This is the base of a round indoor robot of 64 kg, 1,000 a year; it carries a 4.6 kg battery and sits in a shell of 256 mm inner radius, its underside 75 mm above the floor. From the centre, front toward −y, it meets: casters with M5 patterns of 38 × 38 at (±82, −140) and (±82, 175), and 72 × 38 at (0, −190); M6 posts at (±140, ±150); suspension guides with 9 mm spigots, 3 long, at (±159, ±40), each pushed sideways with 35 N; M4 screws at (±196, ±108.5), (±88, ±75), (±20, ±128.5), (±69, −220) and (±172, −156); a 32 mm drain pipe at (−140, 100); and a bumper lead at (−110, −220). Tyres 170 × 44 at x = ±207.5 turn 10 mm above its underside, and their axle clamps, 30 × 47 at x = ±159, move up and down through it, with motor leads inboard.

Everything hangs on one flat piece, so I cut it by laser from 5 mm S235: a disc of 490 mm, 11 mm inside the shell. Five millimetres give the M5 caster screws six turns of thread, so no nuts are needed, and leave 2 mm beyond the guides' spigots, so that their screws clamp the plate.

Each side has one stepped opening. It is 182 long at the tyre, which leaves 6 mm at either end, then 52 for the axle clamp and 28 for the leads. The narrow step leaves 9.5 mm of steel beside each guide hole. Those four holes are reamed, since they set the guides' spacing; the post holes are 6.6 and leave the posts some play.

The bumper's lead passes through an 18 mm slot that is open at the rim. Powder coating keeps off drips, with threads and reamed holes masked. The plate weighs about 6 kg, which is welcome so low down.

The model, in CadQuery:

```python
"""Bottom plate."""

import cadquery as cq

CLEAR = {3: 3.4, 4: 4.5, 5: 5.5, 6: 6.6}


def four(x, y):
    return [(x, y), (-x, y), (-x, -y), (x, -y)]


def pair(x, y):
    return [(x, y), (-x, y)]


def around(centres, offsets):
    return [(x + u, y + v) for x, y in centres for u, v in offsets]


WELL_Y = 98
SKIRT_WELLS = [*pair(69, -238), *pair(172, -174)]
BUMPER_SOCKET = (-110, 226, 44)
PLATE_R = 245
PLATE_T = 5
POSTS = four(140, 150)
SHEET_T = 1.5
BRACKET_HOLE = 18
PILLAR_SCREW = (196, 12)
PILLAR_SCREWS = four(PILLAR_SCREW[0], WELL_Y - SHEET_T + PILLAR_SCREW[1])
WHEEL_D = 170
GUIDE_X = 159
GUIDE_Y = 40
SPIGOT_D = 9
LUG_L = 46
GUIDES = four(GUIDE_X, GUIDE_Y)
CASTERS = [*pair(82, -140), *pair(82, 175)]
CASTER_HOLES = four(19, 19)
NOSE_CASTER = (0, -190)
NOSE_HOLES = four(36, 19)
BATTERY_L = 230
GUARD_SCREWS = four(88, 75)
CHOCK_Y = BATTERY_L / 2 + 0.5
CHOCK_HOLE = (20, 13)
CHOCK_SCREWS = four(CHOCK_HOLE[0], CHOCK_Y + CHOCK_HOLE[1])
DRAIN = [(-140, 100)]
DRAIN_D = 32

SKIRT_SCREWS = around(SKIRT_WELLS, [(0, BRACKET_HOLE)])
CASTER_SCREWS = around(CASTERS, CASTER_HOLES) + around([NOSE_CASTER], NOSE_HOLES)
PLATE_TAPS = {5: CASTER_SCREWS, 4: SKIRT_SCREWS + GUARD_SCREWS + CHOCK_SCREWS}

well, lug, lead = WHEEL_D / 2 + 6, LUG_L / 2 + 3, 14
side = [(PLATE_R + 5, well), (GUIDE_X + 20, well), (GUIDE_X + 20, lug), (GUIDE_X - 22, lug), (GUIDE_X - 22, lead), (104, lead)]

wheel_well = (
    cq.Workplane("XY")
    .polyline(side + [(x, -y) for x, y in side[::-1]])
    .close()
    .extrude(PLATE_T)
    .edges("|Z and (not >X)")
    .fillet(4)
)
bumper_slot = (
    cq.Workplane("XY")
    .center(BUMPER_SOCKET[0], 25 - PLATE_R)
    .slot2D(70, 18, 90)
    .extrude(PLATE_T)
)

plate = (
    cq.Workplane("XY")
    .circle(PLATE_R)
    .extrude(PLATE_T)
    .cut(wheel_well)
    .cut(wheel_well.mirror("YZ"))
    .cut(bumper_slot)
)

# Through holes: diameters to places
holes = {**PLATE_TAPS, CLEAR[6]: POSTS, SPIGOT_D: GUIDES, CLEAR[4]: PILLAR_SCREWS, DRAIN_D + 1: DRAIN}
for d, places in holes.items():
    plate = plate.cut(cq.Workplane("XY").pushPoints(places).circle(d / 2).extrude(PLATE_T))

result = plate
```
